Carries an air filter regulator in front of a robot's wrist, where the operator can read and drain it.

- Datum: midpoint between two M6 threads in the wrist's flat top, 32 mm apart across the arm. Distances count outward.
- The wrist's top ends at 21 mm; beyond that there is free air.
- A rotary union's foot begins 38 mm inward of the datum.
- The regulator hangs below the level of the wrist's top. Its axis is at 72 mm, its head is 54 mm square, and a neck 32 across with knob and ports must stand up above the mounting.
- Two M6 threads in its head, from above, at 92 mm and 36 mm apart.
- Regulator 0.5 kg; someone may lean on its knob with 500 N.
- Hosed down daily.
- 600 a year.

Both sets of threads open upward at the same level, so a flat plate joins them without a bend. I laser-cut it from 6 mm S235 and zinc-plate it against the daily hosing.

The plate is 60 wide and runs from 12 mm behind the datum to 104 in front, which leaves 12 mm beyond each row of screws. It stays 26 mm short of the union's foot.

A 34 mm hole lets the regulator's neck through with 1 mm all round. The head then hangs beneath, and its two screws go in from above like the wrist's.

The 500 N push settles the thickness. At the edge of the wrist the lever is 72 - 21 = 51 mm, so the bending stress is 500 x 51 / (60 x 6² / 6) = 71 MPa. That leaves S235 a factor of three. Corners are rounded to 6, since hands come near.

The part in build123d (millimetres):

```python
"""Nose plate."""

from math import radians, tan
from typing import NamedTuple
from build123d import *

CLEAR = {3: 3.4, 4: 4.5, 5: 5.5, 6: 6.6, 8: 9, 10: 11, 12: 13.5, 16: 17.5, 24: 26}
DRILL_POINT = 118
LEAD_IN = 0.6
CENTRE = ((0, 0),)


def pair(x, y=0):
    return [(-x, -y), (x, y)]


class Seat(NamedTuple):
    """A round face or bore. The plane is its floor, and metal is taken from depth above it."""
    plane: Plane
    d: float
    depth: float
    inner: float = 0
    mouth: float = 0  # a bore that fits: the height of its chamfered mouth
    spots: list = CENTRE


class Pad(NamedTuple):
    """An oblong face. The plane is its floor, and metal is taken from depth above it."""
    plane: Plane
    length: float
    width: float
    depth: float
    spots: list = CENTRE
    corner: float = 10


BRACKET_SHEET = 6
NOSE_SPOTS = pair(0, 16)
NOSE_PLATE = [(12, -30, 6), (12, 30, 6), (-104, 30, 6), (-104, -30, 6)]
REGULATOR_AT, REGULATOR_NECK, REGULATOR_SPOTS = (-72, 0), 32, [(-92, -18), (-92, 18)]


def outline(points):
    """A polygon. A third number on a point rounds that corner."""
    with BuildSketch() as sketch:
        Polygon(*[p[:2] for p in points], align=None)
        for x, y, radius in (p for p in points if len(p) > 2):
            fillet(sketch.vertices().sort_by_distance((x, y))[0], radius)
    return sketch.sketch


def disc(d, spots=CENTRE):
    with BuildSketch() as sketch, Locations(*spots):
        Circle(d / 2)
    return sketch.sketch


def oblong(length, width, radius=0, spots=CENTRE):
    with BuildSketch() as sketch, Locations(*spots):
        RectangleRounded(length, width, radius) if radius else Rectangle(length, width)
    return sketch.sketch


def turn(points, plane=Plane.XY, mode=Mode.ADD):
    """Revolves a profile of (radius, z) about the plane's normal."""
    revolve(Plane(plane.origin, plane.x_dir, -plane.y_dir) * outline(points), Axis(plane.origin, plane.z_dir), mode=mode)


def hole_profile(h):
    core, bottom = h.core / 2, h.core_depth + h.through
    points = [(0, 0.5), (h.sink[0] / 2, 0.5), (h.sink[0] / 2, -h.sink[1]), (h.d / 2, -h.sink[1])] if h.sink[0] else [(0, 0.5), (h.d / 2, 0.5)]
    if h.through:
        return points + [(h.d / 2, -bottom), (0, -bottom)]
    if bottom > h.depth:
        points += [(h.d / 2, -h.depth), (core, -h.depth)]
    return points + [(core, -bottom), (0, -bottom - core / tan(radians(DRILL_POINT / 2)))]


def seat_profile(s):
    a, b, top = s.inner / 2, s.d / 2, s.depth + 0.5
    wall = [(b, s.mouth - LEAD_IN), (b + LEAD_IN, s.mouth), (b + LEAD_IN, top)] if s.mouth else [(b, top)]
    return [(a, 0), (b, 0), *wall, (a, top)]


def cutter(cut):
    """What one hole, seat or pad takes away, about its own origin."""
    with BuildPart() as part:
        if isinstance(cut, Pad):
            extrude(oblong(cut.length, cut.width, cut.corner), cut.depth + 0.5)
        else:
            turn(seat_profile(cut) if isinstance(cut, Seat) else hole_profile(cut))
    return part.part


def machine(*cuts):
    for cut in cuts:
        tool = cutter(cut)
        with Locations(*[cut.plane.location * Pos(x, y) for x, y in cut.spots]):
            add(tool, mode=Mode.SUBTRACT)


def plate(blank, thickness, *cuts):
    with BuildPart() as part:
        extrude(blank, thickness)
        machine(*cuts)
    return part.part


def nose_plate_blank():
    return outline(NOSE_PLATE) - disc(CLEAR[6], NOSE_SPOTS + REGULATOR_SPOTS) - disc(REGULATOR_NECK + 2, [REGULATOR_AT])


result = plate(nose_plate_blank(), BRACKET_SHEET)
```
